- Left half of the lifting frame of a 150 g indoor combat robot. It also carries a fin that marks the robot, up to 52 mm above the floor.
- Datum: floor z 0, wheel axle y 0 (rearward plus), robot's middle x 0; mm.
- Swings up 105° on an M2 screw at y 11, z 6.5, in a channel from x −21.1 to −13.0.
- When down, lies on a wall at y −44, top z 18; a motor below reaches z 17.
- Must swing past a fixed sill: x −21.1 to −18.3, y 14.5 to 21, top z 4.5.
- Scoop: face leaning back 16° through y −58.7, z 7.4; M2 screws at x −16.6, 7.5 and 17.3 up the face.
- Panel underside z 25.5, over this beam only from y −45 to −25.65 and from y 8.65 to 14.5, with the fin between; M2 screw at x −17, y −30.5.
- M2 × 35 cross rod at y 0, z 21.5, head on this side; pushed with 10 N in a lift and up to 140 N if the servo stalls, shared with the right side.
- Half of 1.5 N, 97 ahead of the pivot.
- 120 a year.

The beam must reach from a pivot behind the motor, over that motor, to the scoop. It is printed in PETG on its side, so the layers run along the bend and not across it.

It is 7.5 mm thick, which leaves 0.3 mm on each side of the channel. The bar fills the height from z 18 to 25.5, 1 mm above the motor, and drops at the rear to a 6.8 mm eye. Its nose is cut at the scoop's 16°, so both screws pull it flat against the wall.

A rebate on the outer side of the rear lets the beam pass the sill. The cross rod's head sinks 3.3 mm deep into the outer face, because it would otherwise rub in the channel.

The fin grows from the same slab. A hollow front, a 1.8 mm top and a window keep it light.

The part in CadQuery (millimetres):

```python
"""Left fin beam."""

from math import cos, radians, sin, tan
import cadquery as cq

RIB = 1.2
PLAY = 0.3
LEAD_IN = 0.4
M2_PILOT = 1.7
M2_CLEAR = 2.3
M2_SINK = 4.2
LONG_ROD_L = 35
PILOT_DEPTH = 5.5
COVER_CORNER = 1
LIFT_AXIS = (11, 6.5)
SILL_X, SILL_Y, SILL_Z = 18.3, 21, 4.5  # behind each lift pivot; this beam swings past it
BEAM_IN, BEAM_OUT, BEAM_LOW, BEAM_TOP, PANEL_T = 13.3, 20.8, 18, 25.5, 1.5
BEAM_X = (BEAM_IN + BEAM_OUT) / 2
BEAM_W = BEAM_OUT - BEAM_IN
PANEL_TOP, PANEL_FRONT = BEAM_TOP + PANEL_T, -45
BEAM_EYE_R, BEAM_NOSE_Y, BEAM_NOSE_Z = 3.4, -48, (11, 28)
PANEL_SCREW_Y = -30.5
FIN_FRONT = ((-25.5, PANEL_TOP), (-15.6, 34.7), (-14.6, 45.8))  # three points of the hollow arc
FIN_TIP_T, FIN_HEEL_Y = 1.8, 8.5
FIN_WINDOW = ((-14, 27), (-10.5, 34), (-10.5, 39.5), (3, 27))
LIFT_PIN = (0, 21.5)
ROD_HEAD_X = LONG_ROD_L / 2
CREASE = (-60.6, 8)
WALL_LEAN = 16
SCOOP_WALL = 2
SCOOP_SCREW_X, SCOOP_SCREWS_UP = 16.6, (7.5, 17.3)  # the second along the back wall from the crease
LIFT_RANGE = 105  # the fin robot uses the last of it only to right itself
DOWN = (0, 0, -1)
RIGHT = (1, 0, 0)


def hole(at, way, d, depth, lead_in):
    """A hole from a point along a direction, with a chamfer at its mouth."""
    at, way = cq.Vector(at), cq.Vector(way)
    bore = cq.Workplane(obj=cq.Solid.makeCylinder(d / 2, depth, at, way))
    mouth = cq.Workplane(obj=cq.Solid.makeCone(d / 2 + lead_in, d / 2, lead_in, at, way))
    return bore.union(mouth)


def pilot(at, way=DOWN, depth=PILOT_DEPTH):
    return hole(at, way, M2_PILOT, depth, PLAY)


def polar(centre, radius, angle):
    return centre[0] + radius * cos(radians(angle)), centre[1] + radius * sin(radians(angle))


def scoop_wall(behind=0):
    """The scoop's back wall: x across, y up the wall from the crease, the normal forward."""
    lean = radians(WALL_LEAN)
    face = cq.Plane(origin=(0, *CREASE), xDir=RIGHT, normal=(0, -cos(lean), sin(lean)))
    return cq.Workplane(face).workplane(offset=-behind).plane


# Sketch in y and z, extrude along x
side_view = cq.Workplane("YZ", origin=(-BEAM_OUT, 0, 0))

# The body of a lift beam: an eye behind the motor, a bar over it, a nose for the scoop
wall = scoop_wall(SCOOP_WALL)
nose = [(wall.origin.y + (z - wall.origin.z) * tan(radians(WALL_LEAN)), z) for z in (BEAM_NOSE_Z[0] + RIB, BEAM_NOSE_Z[1])]
front, back = LIFT_AXIS[0] - BEAM_EYE_R, LIFT_AXIS[0] + BEAM_EYE_R
outline = [nose[1], nose[0], (nose[0][0], BEAM_NOSE_Z[0]), (BEAM_NOSE_Y - BEAM_EYE_R, BEAM_NOSE_Z[0]), (BEAM_NOSE_Y, BEAM_NOSE_Z[0] + BEAM_EYE_R),
           (BEAM_NOSE_Y, BEAM_LOW), (front, BEAM_LOW), (front, LIFT_AXIS[1]), (back, LIFT_AXIS[1]), (back, BEAM_TOP),
           (PANEL_FRONT - PLAY, BEAM_TOP), (BEAM_NOSE_Y, BEAM_NOSE_Z[1])]
beam = side_view.polyline(outline).close().extrude(BEAM_W)
beam = beam.union(cq.Workplane("YZ", origin=(-BEAM_OUT, *LIFT_AXIS)).circle(BEAM_EYE_R).extrude(BEAM_W))

# A rebate that passes the sill
reach, drop = SILL_Y - LIFT_AXIS[0], LIFT_AXIS[1] - SILL_Z
eye = [polar((0, 0), BEAM_EYE_R + LEAD_IN, angle) for angle in (-90, -55, -25)]
sill = [*eye, (reach + PLAY, PLAY - drop), (reach + PLAY, -reach), (0, -reach)]
rebate = (
    cq.Workplane("YZ", origin=(-BEAM_OUT, *LIFT_AXIS))
    .polyline(sill)
    .close()
    .extrude(BEAM_OUT - SILL_X + PLAY)
    .rotate((0, *LIFT_AXIS), (1, *LIFT_AXIS), LIFT_RANGE)
)
beam = beam.cut(rebate)

beam = beam.cut(hole((-BEAM_OUT, *LIFT_AXIS), RIGHT, M2_CLEAR, BEAM_W, LEAD_IN))
beam = beam.cut(pilot((-BEAM_X, PANEL_SCREW_Y, BEAM_TOP)))
for up in SCOOP_SCREWS_UP:
    beam = beam.cut(pilot(wall.toWorldCoords((-SCOOP_SCREW_X, up, 0)), wall.zDir * -1))

# The fin and its window
foot, middle, tip = FIN_FRONT
fin = (
    cq.Workplane("YZ", origin=(-BEAM_OUT, 0, 0))
    .moveTo(*foot)
    .threePointArc(middle, tip)
    .lineTo(tip[0] + FIN_TIP_T, tip[1])
    .lineTo(FIN_HEEL_Y, PANEL_TOP)
    .lineTo(FIN_HEEL_Y, BEAM_TOP)
    .lineTo(foot[0], BEAM_TOP)
    .close()
    .extrude(BEAM_W)
)
window = (
    cq.Workplane("YZ", origin=(-BEAM_OUT, 0, 0))
    .polyline(FIN_WINDOW)
    .close()
    .extrude(BEAM_W)
    .edges("|X")
    .fillet(COVER_CORNER)
)
beam = beam.union(fin).cut(window)

# A cross rod's head sinks into the left beam
rod_hole = (
    cq.Workplane("YZ", origin=(-BEAM_OUT, *LIFT_PIN))
    .circle(M2_CLEAR / 2)
    .extrude(BEAM_W)
    .union(cq.Workplane("YZ", origin=(-BEAM_OUT, *LIFT_PIN)).circle(M2_SINK / 2).extrude(BEAM_OUT - ROD_HEAD_X))
)

result = beam.cut(rod_hole)
```
